In a hand-turned fine feed, this part turns a screw's rotation into a creeping motion. The datum is the screw's axis.

- Screw: stainless, M6 × 0.5, with stops 32 mm apart. Travel: ±5 mm.
- On one side, 13 mm from the axis, is the face of a miniature ball slide. It has four M3 threads, ±8 mm along the axis and ±7.5 mm across.
- On the other side a thin steel leaf is fixed by two M3 screws, 20 mm from the axis and ±5 mm along it. The leaf lies in a plane 4.5 mm off the axis.
- The leaf pulls with up to 105 N along the screw, acting 80 mm from the axis.
- A coil spring presses on one end, 16 mm from the axis, with up to 69 N.
- No play and no jamming. 450 a year.

A pull of 105 N at 80 mm makes 8.4 N m, which would cock a plain nut on its thread. So the part is a T. Its 22 × 22 × 5 mm flange is screwed to the ball slide and hands the moment over, and the thread only has to push.

Travel fixes the length: 32 mm between stops, less 10 mm, leaves 22 mm. That is 44 turns, and 174 N on them presses with under 1 MPa. Phosphor bronze runs well on a stainless screw.

The web is 9 mm thick. The M6 thread keeps 1.5 mm of wall on either side, and the heads of the flange screws pass the web with 0.25 mm to spare. Its upper face is the leaf's seat, with two M3 threads, and its end takes the spring.

It is milled from bar in three set-ups.

The part in FreeCAD (millimetres):

```python
"""Feed nut. A T: its flange is screwed to the ball slide, which takes the moment of the leaf's pull without play."""

import FreeCAD as App
import Part
from FreeCAD import Vector

RIGHT = Vector(1, 0, 0)
FRONT = Vector(0, -1, 0)
DOWN = Vector(0, 0, -1)
FEED_NUT_L = 22
FEED_NUT_T = 9
FEED_FLANGE = 5
SLIDE_X = (-23, -13)
SLIDE_BLOCK_HOLES = [(y, z) for y in (-8, 8) for z in (-7.5, 7.5)]
CHEEK_T = 22
LEAF_X = (20, 56)
LEAF_HOLE_Y = 5
CLEARANCE = {3: 3.4, 4: 4.5, 5: 5.5, 6: 6.6, 8: 9, 10: 11}


def drilled(d, depth, way, places):
    return [Part.makeCylinder(d / 2, depth + 1, Vector(*at) - way * 0.5, way) for at in places]


def clearance(size, depth, way, places):
    return drilled(CLEARANCE[size], depth, way, places)


def tapped(size, depth, way, places):
    return drilled(size, depth, way, places)


def span(length, middle=0):
    return middle - length / 2, middle + length / 2


def block(x, y, z):
    return Part.makeBox(x[1] - x[0], y[1] - y[0], z[1] - z[0], Vector(x[0], y[0], z[0]))


FEED_NUT_X = (SLIDE_X[1], SLIDE_X[1] + FEED_FLANGE, LEAF_X[0] + 5)
FEED_NUT_HOLES = (
    tapped(6, FEED_NUT_L, FRONT, [(0, FEED_NUT_L / 2, 0)])
    + clearance(3, FEED_FLANGE, RIGHT, [(FEED_NUT_X[0], y, z) for y, z in SLIDE_BLOCK_HOLES])
    + tapped(3, FEED_NUT_T, DOWN, [(LEAF_X[0], s * LEAF_HOLE_Y, FEED_NUT_T / 2) for s in (-1, 1)])
)

part = block(FEED_NUT_X[::2], span(FEED_NUT_L), span(FEED_NUT_T))
part = part.fuse(block(FEED_NUT_X[:2], span(FEED_NUT_L), span(CHEEK_T))).removeSplitter()
part = part.cut(FEED_NUT_HOLES)

result = part
Part.show(result)
```
